Please route the bared end of an outer branch cable to the splice in our solar harness's junction.

Take x = 0 where the sheaths end, with x running into the junction. Your conductor, 6 mm² of copper and 3.2 across, leaves its sheath at y = 10, parallel to x. The middle conductor, also 3.2 across, runs straight along y = 0 and is bare from x = 0 to x = 31, where its sheath begins again. Yours has to lie against it, parallel, for a weld that carries up to 35 A. A second one comes in from the other side at the same place.

Everything stays in one plane and is later moulded in, so nothing moves in service. Keep the weld clear of the far sheath. We need 120,000 a year.

To lie against the middle conductor, the axis must move from y = 10 to y = 3.2, a shift of 6.8, and end parallel. Two opposite bends do it.

The piece is the cable's own copper core, so no extra joint is added; it is only bent. It runs straight for 2 mm out of the sheath, then turns 35° on a radius of 10, about three diameters. The two bends shift it by 2 × 10 × (1 − cos 35°) = 3.6. A slant of 5.5 mm between them gives the remaining 3.2.

The last 10 mm are straight and touch the middle conductor, a lap of three diameters for the weld. The whole run ends at x = 28, so 3 mm stay free before the far sheath.

The part in CadQuery (millimetres):

```python
"""Side conductor. The stripped end of an outer branch, led in to lap the through conductor.
x is counted from the junction's wide end, so the sheaths end at x = 22 here, the brief's x = 0."""

from math import cos, radians, sin
import cadquery as cq

CONDUCTOR_D = 3.2
LEAD_PITCH = 10
BARE_START = 22
FAN_LEAD, FAN_R, FAN_ANGLE = 2, 10, 35
FAN_SLANT = (LEAD_PITCH - CONDUCTOR_D - 2 * FAN_R * (1 - cos(radians(FAN_ANGLE)))) / sin(radians(FAN_ANGLE))
LAP_L = 10  # the weld nugget, drawn as three rounds side by side

bend = (FAN_R * sin(radians(FAN_ANGLE)), -FAN_R * (1 - cos(radians(FAN_ANGLE))))

path = (
    cq.Workplane("XY")
    .moveTo(BARE_START, LEAD_PITCH)
    .hLine(FAN_LEAD)
    .tangentArcPoint(bend)
    .polarLine(FAN_SLANT, -FAN_ANGLE)
    .tangentArcPoint(bend)
    .hLine(LAP_L)
)

result = (
    cq.Workplane("YZ", origin=(BARE_START, LEAD_PITCH, 0))
    .circle(CONDUCTOR_D / 2)
    .sweep(path)
)
```
